After each cut, this part must push the handles of a pair of snips apart.

Coordinates start at the pivot, x toward the tips, z = 0 in the handles' middle plane. Each handle has a steel core 2.5 mm thick, with a 3 mm wide notch ending about (-29.8, -14.4) in one handle and (-29.8, 14.4) in the other. A 2.5 mm hole in the plastic lines up with each notch's end. It starts 3.6 mm from the middle plane, toward +z in the first handle and -z in the second. On the opposite side of each core there is a pocket 3.7 mm deep from the middle plane, open toward the other handle.

The handles are 12 mm thick. Behind the notches they are 16.6 mm apart when locked, and about 14 mm at x = -72 after 2° more squeeze. They open 32° from locked.

Friction takes 110 N mm. Closing may take 10 N at x = -80, friction included. Nothing may fall out when open. Outdoors, oiled; 200,000 yearly.

Closing may take 800 N mm in all, and opening needs more than 110 N mm right to the stop. A torsion spring of 2 mm spring-steel wire gives an estimated 490 N mm locked and 190 N mm open. It is bent in one piece on a wire former and blackened. The program draws it wound up, as it sits when locked. It must be bent with its hooks 38° further apart about the coil, since a spring bent as drawn would be slack when locked.

The coil sits at x = -72 and is 13.4 mm across, so it passes between the squeezed handles and needs no post. Three and a half turns at 2.05 mm pitch keep it 9.1 mm high, inside the handles' thickness.

Locked, each end pushes with 490 / 29.8 = 16.4 N. Over 48 mm to the far side of the coil that gives about 1,150 MPa, including curvature.

The legs lean in by 1 mm to run close past the steel, then kink outward into the pockets. Their hooks point opposite ways, pass through the notches and stand 1.5 mm deep in the holes. The remaining preload keeps them seated when open.

The part in CadQuery (millimetres):

```python
"""Spring, drawn wound up as it sits in the locked snips. Free, its hooks stand 38 degrees further apart about the coil."""

import math

import cadquery as cq


def polar(length, angle):
    return cq.Vector(length * math.cos(math.radians(angle)), length * math.sin(math.radians(angle)), 0)


SPRING_D, COIL_X, COIL_R = 2, -72, 5.7
COIL_TURNS, COIL_PITCH = 3.5, 2.05
LEG_SPLAY, BOW_R, BOW_ANGLE = 5, 165, 12
KINK_R, KINK_ANGLE, KINK_LENGTH = 3, 65, 7
BOW_TILT, KINK_CORNER = 15, 2  # each bow leans in from the coil's end to its tang's face; the kink's corner lies past the bow's end
HOOK_R, HOOK_TIP, HOOK_CHAMFER = KINK_R, 5.1, 0.2
COIL_WRAP = 360 * COIL_TURNS - 2 * LEG_SPLAY
COIL_Z = COIL_PITCH * COIL_WRAP / 720

BOW_START = cq.Vector(COIL_X, 0, 0) + polar(COIL_R, -90 - LEG_SPLAY)
BOW_HEADING = BOW_ANGLE - LEG_SPLAY
BOW_END = BOW_START + polar(BOW_R, 90 - LEG_SPLAY) + polar(BOW_R, BOW_HEADING - 90)
KINK_HEADING = BOW_HEADING - KINK_ANGLE
KINK_END = BOW_END + polar(KINK_R, BOW_HEADING - 90) + polar(KINK_R, KINK_HEADING + 90)
HOOK = KINK_END + polar(KINK_LENGTH + HOOK_R, KINK_HEADING)
TIP = HOOK + cq.Vector(0, 0, HOOK_TIP)


def spring_arm():
    """The wire from the hook's tip to the coil's end."""
    along = polar(1, -LEG_SPLAY)
    bow = cq.Edge.makeTangentArc(BOW_START, along, BOW_END)
    leaning = bow.rotate(BOW_START, BOW_START + along, BOW_TILT).translate(cq.Vector(0, 0, -COIL_Z))
    end = leaning.endPoint()
    corner = end + leaning.tangentAt(1) * KINK_CORNER
    tang = cq.Wire.makePolygon([TIP, HOOK + cq.Vector(0, 0, corner.z), corner, end]).fillet(HOOK_R)
    return [*tang.Edges(), leaning]


arm = spring_arm()
other_arm = [edge.rotate(cq.Vector(0, 0, 0), cq.Vector(1, 0, 0), 180) for edge in reversed(arm)]
coil = [cq.Vector(COIL_X, 0, COIL_Z * k / 30) + polar(COIL_R, -COIL_WRAP * k / 60) for k in range(-30, 31)]
coil_edge = cq.Edge.makeSpline(coil, tangents=[polar(-1, -LEG_SPLAY), polar(1, LEG_SPLAY)], scale=False)
path = cq.Wire.assembleEdges([*arm, coil_edge, *other_arm])

result = (
    cq.Workplane("XY", origin=TIP.toTuple())
    .circle(SPRING_D / 2)
    .sweep(cq.Workplane(obj=path), transition="transformed")
    .faces("%PLANE")
    .edges()
    .chamfer(HOOK_CHAMFER)
)
```
